- Three bars tie the two side rails of a deck chair's back frame together: one near the feet, and two side by side at the head that hold the cloth. One design for all three, 9,000 a year.
- The rails' inner faces are 365 mm apart. Each has a round blind mortise, 17 in diameter and 16 deep, for each bar end.
- The head pair's centres are 34 mm apart. Cloth 310 mm wide, folded double, is pushed between them by hand and needs at least 8 mm. A 24 mm rod in the cloth must not follow it through.
- The cloth pulls with up to 780 N and turns back over one bar, so that bar may see twice this, spread over the cloth's width.
- The bars also set the frame's width and keep it square.
- Outdoor use, with cloth rubbing on the surface.

Bending over the cloth's turn sizes the bar. 1,560 N spread over 310 mm of a 365 mm span gives 82 Nm. At 24 mm diameter that is 60 MPa, against roughly 90 MPa for sound acacia; at 20 mm it would be 104 MPa. With centres 34 mm apart, 24 mm leaves a 10 mm slot, which passes the folded cloth and stops the rod.

The bar is acacia rod cut to length, with a turned tenon at each end. A round bar gives the cloth no edge to wear on. The tenons are 16.9 mm in diameter and 15.5 mm long, so the glue has 0.1 mm on the diameter and 0.5 mm at the bottom. The shoulders, 3.5 mm wide all round, stand 365 mm apart and set the frame's width when the rails are pressed home. A 1 mm chamfer starts each tenon in its mortise.

CAD program (FreeCAD, mm):

```python
"""Back bar."""

import FreeCAD as App
import Part
from FreeCAD import Vector

BAR_D = 24
END_CHAMFER = 1
TENON_D = 16.9
TENON_L = 15.5
BACK_SPAN = 365
span = BACK_SPAN

tenon = Part.makeCylinder(TENON_D / 2, TENON_L, Vector(0, 0, span / 2))
end_edges = [e for e in tenon.Edges if e.BoundBox.ZMin > span / 2 + TENON_L / 2]
tenon = tenon.makeChamfer(END_CHAMFER, end_edges)

half = Part.makeCylinder(BAR_D / 2, span / 2).fuse(tenon)
result = half.fuse(half.mirror(Vector(0, 0, 0), Vector(0, 0, 1)))

Part.show(result)
```
